We need a guard round the rim of a tool magazine, to keep chips off 24 turning pots. Measure from the disc's axis and from the plane of the pots' mouths (depth 0); angles run anticlockwise from the change place, seen from the front.

- The turning pots sweep a radius of 344 mm.
- The iron body offers pads at radius 361, from depth 84 to 170, with M5 threads at 80, 125, 170, 215 and 260°, depth 120.
- A stiffening band lies inside the guard, with M5 screws at 94, 180 and 264° (depth 49) and at 348° (depth 75).
- Leave 35 mm free to each side of the change place, where a pot swings out.
- A casting fills the rim behind depth 134, up to 89 mm above the change place's centre line.
- From 266° round to the change place, the foot fills everything behind depth 84. From depth 40 to there, its wall stands round the outside of the guard, at radius 363.5 or more. The screw at 348° goes from inside through band and guard, over a 1 mm washer, into an M5 thread in this wall.

Coolant mist; visible from outside; 600 a year.

The guard follows a round rim and carries little load, so it is one strip of 1.52 mm DC01. It is laser cut flat with all its holes, then folded, rolled and powder coated. No forming tool is needed at 600 a year.

It rolls to an inside radius of 361, straight onto the pads, which leaves 17 mm to the pots. It runs from 6.8° to 352°, so both ends, with their tabs, stay outside the 35 mm on each side. A short tab, 15 mm deep, is folded in at each end and still clears the pots by about 2 mm.

Its full depth is 3 to 171 mm. Behind a slanting edge at depth 117 to 123, the first 50 mm of the roll is cut away, which passes the casting beside the opening. From 265.6° on, only the front strip to depth 82 remains, 2 mm in front of the foot's solid part and at least 1 mm inside its wall. Nine 5.5 mm holes take the M5 screws, with room for the error of rolling.

The model, in build123d:

```python
"""Shroud. Rolled band round the pots, open at the change place; a tab is folded in at each end."""

import math
from build123d import *

SHEET = 1.52
RIM_R = 361
RIM_IN_R = 349
RIM_Y = 84
BODY_BACK = 172
FOOT_X0 = -25
GAP = 36
SHROUD_R = RIM_R + SHEET
SHROUD_Y0 = 3
BAND_GAP = 8
RIGHT = (1, 0, 0)
LEFT = (-1, 0, 0)
BACK = (0, 1, 0)
FRONT = (0, -1, 0)


def place(x, y, z, way):
    """A place whose own z axis points the given way."""
    return Location(Plane((x, y, z), BACK if way[0] else RIGHT, way))


def station(angle):
    """A turn about the disc's axis, anticlockwise from the change place as seen from the front."""
    return Rot(0, -angle, 0)


FLIP = Rot(180, 0, 0)
RIM_PADS = range(35, 261, 45)
SHROUD_SCREWS = [station(a) * place(SHROUD_R, 120, 0, RIGHT) for a in RIM_PADS[1:]]
BAND_SCREWS = [station(a) * place(SHROUD_R, 49, 0, RIGHT) for a in (94, 180, 264)]
END_SCREW = station(348) * place(RIM_R - SHEET, 75, 0, LEFT)  # holds the shroud's lower end to the foot from inside, over a washer
CUT = Mode.SUBTRACT
ON_BASE = (Align.CENTER, Align.CENTER, Align.MIN)
FACING = Plane.XZ  # sketches in x and z, as seen from the front
SIDE = Plane.YZ  # sketches in y and z, as seen from +x


def boss(d, z0, z1, places=(Pos(),), mode=Mode.ADD):
    """A round boss from z0 to z1 along the axis of each place."""
    with Locations(*[p * Pos(0, 0, z0) for p in places]):
        Cylinder(d / 2, z1 - z0, align=ON_BASE, mode=mode)


def bore(d, z0, z1, places=(Pos(),)):
    boss(d, z0, z1, places, CUT)


def outline(points, radius=0):
    """A sketch through corners (u, v) or (u, v, radius)."""
    with BuildSketch(mode=Mode.PRIVATE) as sketch:
        with BuildLine():
            Polyline(*[p[:2] for p in points], close=True)
        make_face()
        for p in points:
            if r := p[2] if len(p) > 2 else radius:
                fillet(sketch.vertices().sort_by_distance((*p[:2], 0))[0], r)
    return sketch.sketch


def oblong(u0, u1, v0, v1, radius=0):
    return outline([(u0, v0), (u1, v0), (u1, v1), (u0, v1)], radius)


def slab(sketch, start, end, plane=Plane.XY, mode=Mode.ADD):
    """Extrudes a sketch between two values of z, or of y on FACING, or of x on SIDE."""
    way = Vector(*[abs(v) for v in plane.z_dir])
    extrude(Pos(way * start) * (plane * sketch), end - start, dir=way, mode=mode)


def curved(sketch, start, end, mode=Mode.ADD):
    """Sweeps a sketch of (radius, y) round the disc's axis, from one angle to another."""
    revolve(station(start) * sketch, Axis((0, 0, 0), FRONT), end - start, mode=mode)


FOLD, TAB_L, TAB_Y = 5.5, 15, (10, 22)  # from the end of the shroud's roll to the face of its tab; the tab's length and edges
FOLD_ANGLE, END_ANGLE = math.degrees(math.asin((GAP + FOLD + 1) / RIM_R)), 360 - BAND_GAP
FOOT_ANGLE = 270 + math.degrees(math.asin((FOOT_X0 - 3) / RIM_R))


def folded(points, thickness):
    """The section of a sheet whose outer face runs anticlockwise through square corners, bent to a radius of one thickness."""
    ways = [(Vector(*b) - Vector(*a)).normalized() for a, b in zip(points, points[1:])]
    lefts = [Vector(-w.Y, w.X) * thickness for w in ways]
    shifts = [lefts[0], *[a + b for a, b in zip(lefts, lefts[1:])], lefts[-1]]
    inner = [(p[0] + s.X, p[1] + s.Y) for p, s in zip(points, shifts)]
    return outline([points[0], *[(*p, 2 * thickness) for p in points[1:-1]], points[-1], inner[-1], *[(*p, thickness) for p in inner[-2:0:-1]],
                    inner[0]])


tab = folded([(RIM_R - TAB_L, -FOLD), (SHROUD_R, -FOLD), (SHROUD_R, 0)], SHEET)
notch = outline([(98, -9), (98, -0.3), (117, -0.3, 15), (123, 50, 2), (200, 50), (200, -9)])  # round the casting beside the opening
with BuildPart() as shroud:
    curved(oblong(RIM_R, SHROUD_R, SHROUD_Y0, BODY_BACK - 1), FOLD_ANGLE, END_ANGLE)
    curved(oblong(RIM_IN_R, 400, RIM_Y - 2, 200), FOOT_ANGLE, 360, CUT)
    extrude(station(FOLD_ANGLE) * (SIDE.offset(RIM_IN_R) * notch), 20, both=True, mode=CUT)
    for end in (Rot(0, 0, FOLD_ANGLE), Rot(0, 0, END_ANGLE) * FLIP):
        slab(end * tab, *TAB_Y, FACING)
    bore(5.5, -5, 1, [*SHROUD_SCREWS, *BAND_SCREWS, END_SCREW])

result = shroud.part
```
